Each glazed roof frame, 420 kg in weight, has one of these members along either side, between two 160 mm high cross beams whose faces are 1390 mm apart; it seats the frame on a rafter, passes on about 1.9 kN down the 7° slope, and offers the crane two M12 eye bolts. From the rafter's axis and top, and from the member's mid-length, the 240 mm wide flange has 18 mm holes at 70 mm and at ±200 and ±600 mm for M16 bolts, which screw up into a loose bar 40 × 16 × 1250 mm and can be turned only from below; the glazing's edge rail, 40 mm high, has its side at 160 mm and its top 160 mm up, a trim sheet is held on top at 143 mm and ±400 mm, and some members carry a cable tray 62 mm up inside. Rafters may stand 5 mm out of place along the row, the next frame begins beyond the axis, and 1800 a year must last 25 years outdoors.

The member has to reach under the trim to the rail, sit on half a rafter flange and let a nut bar in from the side. No stock section does that, so I fold a channel from 4 mm S235, open toward the bay. The bar slides in through the open side, and its threads let the bolts be tightened from below alone.

The foot is 116 mm wide and ends 2 mm inside the flange's edge. Its four slots are 31 × 17 mm. An M16 bolt can shift 7.5 mm each way in them, more than the 5 mm asked for.

The top is 158 mm wide and meets the rail, where a 30 mm lip turns down to give the weld a flat face.

Two 14 mm holes take the eye bolts. If only two of a frame's four slings pull, each hole carries 420 × 9.81 / 2 = 2.1 kN. That holds for upright slings only: at 30° off upright the pull is 2.1 / cos 30° = 2.4 kN, and its 1.2 kN sideways bends the 4 mm top through the eye bolt. The frame must therefore hang from a spreader, with its slings upright. Two M5 threads hold the trim. The frame is hot-dip galvanised after welding, and the M5 threads are cut after that, since zinc would fill them.

CAD program (OpenSCAD, mm):

```openscad
// Side beam. A folded channel, open toward the bay (+x); its lip is welded to the edge rail.
// x = 0 is its outer face, 2 mm from the rafter's axis; y = 0 is its mid-length, and z = 0 the rafter's top.
// SEAT_BOLT_X and PARAPET_SCREW_X count from the rafter's axis, LIFT_X from the outer face.

$fn = 96;
eps = 0.01;

BAY = 5250;
FASCIA_T = 2;
CLEAR_12 = 14;  // clearance hole for M12
ROOF_SCREW_D = 5;
CASSETTE_W = BAY - 2 * FASCIA_T;
CASSETTE_L = 1550;
BEAM_W = 80;
BEAM_H = 160;
SPAN = CASSETTE_L - 2 * BEAM_W;
COLUMNS = 5;
RAIL_PITCH = 970;
RAIL_W = 80;
RAIL_X = [for (k = [0 : COLUMNS]) (k - COLUMNS / 2) * RAIL_PITCH];
SIDE_T = 4;
SIDE_FOOT = 116;
SIDE_LIP = 30;
SIDE_TOP = CASSETTE_W / 2 - RAIL_X[COLUMNS] - RAIL_W / 2;
SEAT_BOLT_X = 70;
SEAT_BOLT_V = [-600, -200, 200, 600];
SEAT_SLOT = [31, 17];  // a frame may stand 7 off its place along the row
LIFT_X = 40;  // for two eye bolts M12, under the trim
LIFT_V = [-500, 500];
PARAPET_SCREW_X = 143;
PARAPET_SCREW_V = [-400, 400];


// Section of folded sheet; the inner radius of each fold is the sheet's thickness.
module folded(t) {
    difference() {
        offset(r = 2 * t) offset(delta = -2 * t) square([SIDE_TOP, BEAM_H]);
        offset(r = t) offset(delta = -2 * t) square([SIDE_TOP, BEAM_H]);
        // the open side, between foot and lip
        translate([SIDE_FOOT, -eps])
            square([SIDE_TOP - SIDE_FOOT + eps, BEAM_H - SIDE_LIP + eps]);
    }
}

module slot(size) {
    hull()
        for (side = [-1, 1])
            translate([side * (size[0] - size[1]) / 2, 0]) circle(d = size[1]);
}

// Holes down through the top flange
module drill(x, spots, d) {
    for (v = spots)
        translate([x, v, BEAM_H - SIDE_T - eps])
            cylinder(d = d, h = SIDE_T + 2 * eps);
}


difference() {
    rotate([90, 0, 0])
        linear_extrude(SPAN, center = true)
            folded(SIDE_T);

    for (v = SEAT_BOLT_V)
        translate([SEAT_BOLT_X - FASCIA_T, v, -eps])
            linear_extrude(SIDE_T + 2 * eps)
                slot(SEAT_SLOT);

    drill(LIFT_X, LIFT_V, CLEAR_12);
    drill(PARAPET_SCREW_X - FASCIA_T, PARAPET_SCREW_V, ROOF_SCREW_D);
}
```
